Each jaw of our sack gripper is a 4.76 mm bent plate on a 22.2 mm shaft. Its neck is only 200 mm wide and needs stiffening from beneath, with two of these per jaw. From the shaft's axis, with the jaw open: the plate's underside lies level on top of the shaft, turns down 48° near x = 42, and runs straight for about 160 mm to a knee, where it turns a further 56° inward. Both bends have a 9 mm inside radius. The plate's own weld to the shaft needs space up to x = 10.

A jaw normally takes up to 150 N·m. If one blade hits a pallet, the link between the jaws puts 300 N·m on it. Sacks press against this side, so nothing may cut them. That makes 1,200 a year.

With one blade blocked, about 286 N·m reaches the first bend. The bare neck has 755 mm³ there, so it would see 379 MPa and yield. Two ribs 4.76 mm thick, and 25.7 mm deep halfway down the neck, bring it to some 2,420 mm³ there. With 250 N·m left, that is 103 MPa. At the neck's lower end, 60 mm from the first bend, the ribs are 21.4 mm deep: 216 N·m on 1,780 mm³ is 121 MPa.

The rib is laser-cut from S355 plate. Its upper edge follows the jaw's underside round both bends, with the same 9 mm radii, and ends 12 mm past the knee. The other end is hollowed to sit on the shaft, so torque passes straight from shaft to rib. The corner above the shaft is cut away up to x = 10 for the plate's own weld.

It is deepest near the neck and tapers to a 4 mm nose at the knee, where less bending is left and the sack needs the room. The free edge is two straights blended by a 48 mm radius, and tumbling rounds its corners.

The part in build123d (millimetres):

```python
"""Jaw rib. It is hollowed to sit on the shaft, and leaves room for the shaft's own weld."""

import math
from build123d import *

def sin(angle):
    return math.sin(math.radians(angle))


def cos(angle):
    return math.cos(math.radians(angle))


def tan(angle):
    return math.tan(math.radians(angle))


THIN = 4.76
THICK_BEND_RADIUS = 9
SHAFT_D = 22.225
TONGUE_BACK, TONGUE_OUT, TONGUE_TOP = 12, 44, SHAFT_D / 2 + THIN
JAW_SLOPE, JAW_BEND, JAW_NECK, JAW_UPPER, JAW_LOWER = 48, 56, 60, 105, 105
JAW_RIB_DEPTH, JAW_RIB_REACH, JAW_RIB_NOSE, JAW_RIB_START = 24, 12, 4, 10  # two ribs under each jaw carry its torque from the shaft round the knee
JAW_KNEE = (TONGUE_OUT + (JAW_NECK + JAW_UPPER) * cos(JAW_SLOPE), TONGUE_TOP - (JAW_NECK + JAW_UPPER) * sin(JAW_SLOPE))
JAW_TIP = (JAW_KNEE[0] + JAW_LOWER * cos(JAW_SLOPE + JAW_BEND), JAW_KNEE[1] - JAW_LOWER * sin(JAW_SLOPE + JAW_BEND))
JAW_CORNERS = [(-TONGUE_BACK, TONGUE_TOP), (TONGUE_OUT, TONGUE_TOP), JAW_KNEE, JAW_TIP]  # about its shaft, x outward and y up


def on_jaw(down, under=0):
    """A place so far down the jaw's upper face from its first corner, and so far under that face."""
    return Vector(*JAW_CORNERS[1]) + Vector(down, -under).rotate(Axis.Z, -JAW_SLOPE)


start, bend, knee = Vector(JAW_RIB_START, SHAFT_D / 2), on_jaw(THIN * tan(JAW_SLOPE / 2), THIN), on_jaw(JAW_NECK + JAW_UPPER - THIN * tan(JAW_BEND / 2), THIN)
end, nose = (knee + Vector(JAW_RIB_REACH, -under).rotate(Axis.Z, -JAW_SLOPE - JAW_BEND) for under in (0, JAW_RIB_NOSE))
knuckle, heel = on_jaw(JAW_NECK / 2, THIN + JAW_RIB_DEPTH), Vector(0, -SHAFT_D / 2 - JAW_RIB_NOSE)
with BuildPart() as part:
    with BuildSketch():
        with BuildLine():
            FilletPolyline(start, bend, knee, end, radius=THICK_BEND_RADIUS)
            Line(end, nose)
            FilletPolyline(nose, knuckle, heel, radius=2 * JAW_RIB_DEPTH)
            Polyline(heel, (0, 0), (JAW_RIB_START, 0), start)
        make_face()
        Circle(SHAFT_D / 2, mode=Mode.SUBTRACT)
    extrude(amount=THIN)

result = part.part
```
